A toy robot of 650 g rolls on two driven wheels, and this part joins each rubber tyre to its axle. The tyre is 56 mm in diameter and 28 mm wide. Its two beads are moulded with a 35 mm bore and seat 11.4 to 12.4 mm from the tyre's middle; outside them it is recessed to 37.4 mm for a retaining edge. The axle has a cross section 4.68 mm across with ribs 1.8 mm wide. It comes from the inner side and ends 7.9 mm beyond the wheel's middle; a spacer on it stops 16.1 mm before the middle, and so does a beam of the chassis beside the tyre. A child pushes the wheel on and pulls it off by hand, and nothing else holds it. A side pod of bricks, built on afterwards, stands 16.1 mm beyond the middle. Each wheel carries about 3.2 N and passes on up to 0.074 N m when it stalls. 120,000 a year.

The wheel has to grip two things without fasteners: a stretched tyre and a sliding axle.

For the tyre, the seat is 36 mm in diameter, so the 35 mm beads are stretched by 1 mm. Lips of 38.4 mm at both ends keep them from walking off; their inner flanks slope.

For the axle, a hub 8 mm in diameter and 31.6 mm long surrounds a cross hole. At its waist the slots are 0.03 mm narrower than the ribs, and they widen toward both ends. That gives a push fit by hand, and the cross shape passes the torque on. The hub also stops the wheel at its place. If it were only 16 mm long, it would end 8.1 mm short of the spacer, while the tyre meets the beam after only 2.1 mm and then drags on it. So it reaches 15.8 mm from the middle and meets the spacer after 0.3 mm, which keeps the tyre 1.8 mm clear of the beam. Both ends are alike and stand 1.8 mm out of the rim, so a child can push the wheel on either way round. The outer end clears the side pod by 0.3 mm, and would touch it before the tyre does.

Loads are small, so the body is thin ABS: a ring and a middle web, each 1.6 mm thick, with six ribs on each side. Even walls also suit moulding. The lips would lock in a mould that opens along the axle, so it parts along the axis, and two slides form the hollow sides.

The part in build123d (millimetres):

```python
"""Rim."""

import math
from build123d import *

PITCH = 8
PLAY = 0.1  # at its waist the cross hole is so much larger in diameter than the axle
DRAFT = 0.6
AXLE_D = 4.68
AXLE_RIB = 1.8
AXLE_GRIP = 0.03  # at its waist a cross hole's slots are so much narrower than the ribs
TYRE_W = 28
RIM_D = 36
RIM_LIP = (38.4, 1.2)  # diameter, width
RIM_WALL = 1.6
RIM_SPOKES = 6
RIM_HUB_D = 8
RIM_HUB_REACH = 15.8  # from the middle to each end; the spacer on the axle stops the hub before the tyre meets the beam
CORNER = 0.6  # radius of a hollow if none is given; the rim's hollows take half of RIM_WALL


def rectangle(wide, long, radius=0, at=(0, 0)):
    with BuildSketch() as outline:
        with Locations(at):
            RectangleRounded(wide, long, radius) if radius else Rectangle(wide, long)
    return outline.sketch


def circles(diameter, spots=((0, 0),)):
    with BuildSketch() as outline:
        with Locations(*spots):
            Circle(diameter / 2)
    return outline.sketch


def polygon(corners):
    area = sum(a[0] * b[1] - b[0] * a[1] for a, b in zip(corners, [*corners[1:], corners[0]]))
    with BuildSketch() as outline:
        Polygon(*(corners if area > 0 else corners[::-1]), align=None)
    return outline.sketch


def pull(outline, start, end, draft=0, mode=Mode.ADD):
    """Extrudes an outline from one height to another; with draft it narrows on the way."""
    way = math.copysign(1, end - start)
    for face in outline.faces():
        face = face if face.normal_at().Z * way > 0 else -face
        extrude(Pos(0, 0, start) * face, abs(end - start), taper=draft, mode=mode)


def cross_hole(waist, *ends, plane=Plane.XY, grip=AXLE_GRIP):
    """The standard cross hole, which widens from its waist toward each end."""
    for end in ends:
        with BuildPart() as core:
            for turn in (0, 90):
                pull(Rot(0, 0, turn) * rectangle(2 * AXLE_D, AXLE_RIB - grip), waist, end, -DRAFT)
            pull(circles(AXLE_D + PLAY), waist, end, -DRAFT, Mode.INTERSECT)
        add(plane.location * core.part, mode=Mode.SUBTRACT)


def hollow_out(plan, start, end, radius=CORNER):
    """Takes out a room that is open at start, with a radius in its corners and round its floor."""
    with BuildSketch() as rounded:
        add(plan)
        if len(plan.vertices()) > 1:
            fillet(rounded.vertices(), 2 * radius)
    with BuildPart() as room:
        pull(rounded.sketch, start, end, DRAFT)
        fillet(room.edges().group_by(Axis.Z)[-1 if end > start else 0], radius)
    add(room.part, mode=Mode.SUBTRACT)


half = TYRE_W / 2
with BuildPart() as piece:
    Cylinder(RIM_D / 2, TYRE_W)
    for way in (1, -1):
        revolve(Plane.XZ * polygon([(0, way * half), (RIM_LIP[0] / 2, way * half), (RIM_LIP[0] / 2, way * (half - RIM_LIP[1])), (RIM_D / 2, way * (half - RIM_WALL)), (0, way * (half - RIM_WALL))]))
        hollow_out(circles(RIM_D - 2 * RIM_WALL), way * half, way * RIM_WALL / 2, RIM_WALL / 2)
        pull(circles(RIM_HUB_D), 0, way * RIM_HUB_REACH, DRAFT)
        for spoke in PolarLocations(RIM_D / 4, RIM_SPOKES):
            pull(spoke * rectangle(RIM_D / 2 - RIM_WALL, RIM_WALL), 0, way * PITCH / 2, DRAFT)
    cross_hole(0, 2 * PITCH, -2 * PITCH)

result = piece.part
```
